Two of these small switches tell the controller of a transfer switch which end of its 30° swing the mechanism has reached, by a logic signal that closes or opens one circuit. A 3.6 mm crank pin, 13 mm from its shaft, presses a lever 3.3 mm wide that turns on a 0.55 mm axle in the switch's housing; the housing is soldered in two 0.9 mm holes, 5.08 mm apart, in a 1.6 mm board. From the hole nearer the pin, the pin's centre comes to rest 4 mm further along the line of holes and 10.6 mm to the side of it, its end runs 0.8 mm above the board, and the crank's plate passes 6.7 mm above the board; a few operations a day are expected, and 200,000 pieces a year.

The signal is small and the operations are few, so I buy an ultraminiature microswitch with a lever and gold contacts, which stay reliable at logic currents. The housing is PBT.

It lies on its side, so that the lever swings in the plane of the crank. That makes it 5.8 mm high, which passes under the crank's plate with 0.9 mm to spare. The body is 12.8 mm long and 6.4 mm wide, and with the pin at rest its face is still 1.1 mm from the pin, room for the pressed lever.

Two lugs at one end carry the axle in a 0.6 mm bore. They stand 3.4 mm apart, so the 3.3 mm lever is guided sideways without binding.

Only two pins are left, because one circuit is all that has to be closed. They leave the side away from the lever, bend down through the board and stand out 0.8 mm for solder, so the joints stay clear of the moving pin.

The model, in FreeCAD:

```python
"""Limit switch. z = 0 is the top of the board, and the hole nearer the crank pin is at (0, -2.8); the crank pin lies toward +y."""

import FreeCAD as App
import Part
from FreeCAD import Vector

BOARD_T = 1.6
LIMIT_HINGE = (-5.4, 5.3)
LIMIT_PINS = [(-5.08, -2.8), (0, -2.8)]


def posts(points, d, start, end):
    """Cylinders between two levels, for round posts or holes."""
    return [Part.makeCylinder(d / 2, abs(end - start), Vector(u, v, min(start, end))) for u, v in points]


def pad(u0, u1, v0, v1, start, end):
    """A rectangular rib or slot between two levels."""
    return Part.makeBox(u1 - u0, v1 - v0, end - start, Vector(u0, v0, start))


case = pad(-6.4, 6.4, -1.5, 4.9, 0, 5.8)
case = case.multiFuse([pad(-6.4, -4.4, 4.9, 6.2, level, level + 1.2) for level in (0, 4.6)])
case = case.cut(posts([LIMIT_HINGE], 0.6, 0, 5.8)[0])
pins = [pad(u - 0.25, u + 0.25, v, -1.5, 2.5, 3.3) for u, v in LIMIT_PINS]
pins += posts(LIMIT_PINS, 0.8, 3.3, -BOARD_T - 0.8)
case = case.multiFuse(pins).removeSplitter()

result = case
Part.show(result)
```
